This closes the top of a welded steel equipment cabinet on a mapping cart. It must come off with a hand key while the instrument deck stays in place 197 mm above.

- Datum: the middle of the top face; x to the pusher's right, y to the rear, z down.
- The cabinet is 596 mm wide and 900 mm deep. Its side walls end at z = 38.
- Front and rear frames stand 15 mm inside the ends, with outer faces at y = -435 and 435.
- The front frame has two slots, 20.8 x 2.3 mm, at x = ±215, z = 37.25.
- The rear frame has a flange at z = 1.5 with M5 nuts at x = ±100, y = 418.
- A satellite antenna, 66 mm across with an M12 stud, stands at x = 80, y = 290 and needs metal under it.
- An M5 earth stud sits at x = 40, y = 320.
- One a year; dry, dusty air.

Only the rear edge is easy to reach with a key, so the front should hold without screws. I fold the roof from 1.5 mm steel sheet as a tray 38 mm deep that meets the walls' top edges, and powder-coat it.

At the front the flange turns in by 15 mm to the frame, and two tongues, 20 mm wide and 4 mm long, enter the slots. The roof is set down 4.5 mm too far forward and pushed back. For that the rear flange turns in by only 10 mm; a full 15 mm would strike the rear frame before the tongues were free of their slots.

Two 5.5 mm holes take the rear screws from above. The antenna gets a 12.3 mm hole, with the steel around it as its ground plane. The earth stud is pressed into a 5 mm hole, because a coated roof resting on a coated cabinet is not reliably earthed.

The model, in OpenSCAD:

```openscad
// Cabinet roof. Pushed rearward, its two tongues enter the front surround; two screws from above hold it at the rear.

$fn = 96;

SHEET = 1.5;
SHEET_R = 2;
CAB_WIDTH = 596;
CAB_DEPTH = 900;
CAB_RIM = 38;
RECESS = 15;
ROOF_EARTH = [40, 320];
ROOF_SCREW_X = 100;
ROOF_SCREW_IN = 17;
TONGUE = [20, 4];
TONGUE_R = 2;
TONGUE_X = 215;
ANTENNA_AT = [80, 290];
GLAND_HOLE = 12.3;
RECESS_Y = CAB_DEPTH / 2 - RECESS;
CLEAR_5 = 5.5;
ROOF_SCREWS = [for (s = [-1, 1]) [s * ROOF_SCREW_X, RECESS_Y - ROOF_SCREW_IN]];
eps = 0.01;

// Quarter turns of radius r, one after the other; each bend is [centre, start angle].
function arcs(bends, r) = [
    for (b = bends, i = [0 : $fn / 4])
        let (a = b[1] + 360 * i / $fn)
        b[0] + r * [cos(a), sin(a)]
];

function reversed(points) = [for (i = [len(points) - 1 : -1 : 0]) points[i]];

// The section of a bent sheet; start and end are its edges as [outer, inner] points.
module strip(start, bends, end) {
    polygon(concat(
        [start[0]], arcs(bends, SHEET_R + SHEET), [end[0], end[1]],
        reversed(arcs(bends, SHEET_R)), [start[1]]
    ));
}

module holes(d, spots) {
    for (s = spots)
        translate([s[0], s[1], -eps])
            cylinder(d = d, h = SHEET + 2 * eps);
}

// The folded sheet: four flanges; those at front and rear fold in again toward the frames.
module tray(rear_fold = RECESS) {
    w = CAB_WIDTH / 2;
    d = CAB_DEPTH / 2;
    bend = SHEET + SHEET_R;

    rotate([90, 0, 0])
        linear_extrude(height = 2 * (d - bend), center = true)
            strip(
                [[-w, CAB_RIM], [-w + SHEET, CAB_RIM]],
                [[[-w + bend, bend], 180], [[w - bend, bend], 270]],
                [[w, CAB_RIM], [w - SHEET, CAB_RIM]]
            );

    rotate([90, 0, 90])
        linear_extrude(height = 2 * (w - bend), center = true)
            strip(
                [[RECESS - d, CAB_RIM], [RECESS - d, CAB_RIM - SHEET]],
                [
                    [[-d + bend, CAB_RIM - bend], 90],
                    [[-d + bend, bend], 180],
                    [[d - bend, bend], 270],
                    [[d - bend, CAB_RIM - bend], 0]
                ],
                [[d - rear_fold, CAB_RIM], [d - rear_fold, CAB_RIM - SHEET]]
            );
}

// A tongue that continues the front fold, with rounded tip corners.
module tongue() {
    root = 1; // overlap with the fold
    translate([0, -RECESS_Y, CAB_RIM - SHEET])
        linear_extrude(height = SHEET)
            hull() {
                translate([-TONGUE[0] / 2, -root])
                    square([TONGUE[0], root + TONGUE[1] - TONGUE_R]);
                for (s = [-1, 1])
                    translate([s * (TONGUE[0] / 2 - TONGUE_R), TONGUE[1] - TONGUE_R])
                        circle(r = TONGUE_R);
            }
}

difference() {
    union() {
        tray(RECESS - TONGUE[1] - 1);
        for (x = [-TONGUE_X, TONGUE_X])
            translate([x, 0, 0])
                tongue();
    }
    holes(CLEAR_5, ROOF_SCREWS);
    holes(5, [ROOF_EARTH]);
    holes(GLAND_HOLE, [ANTENNA_AT]);
}
```
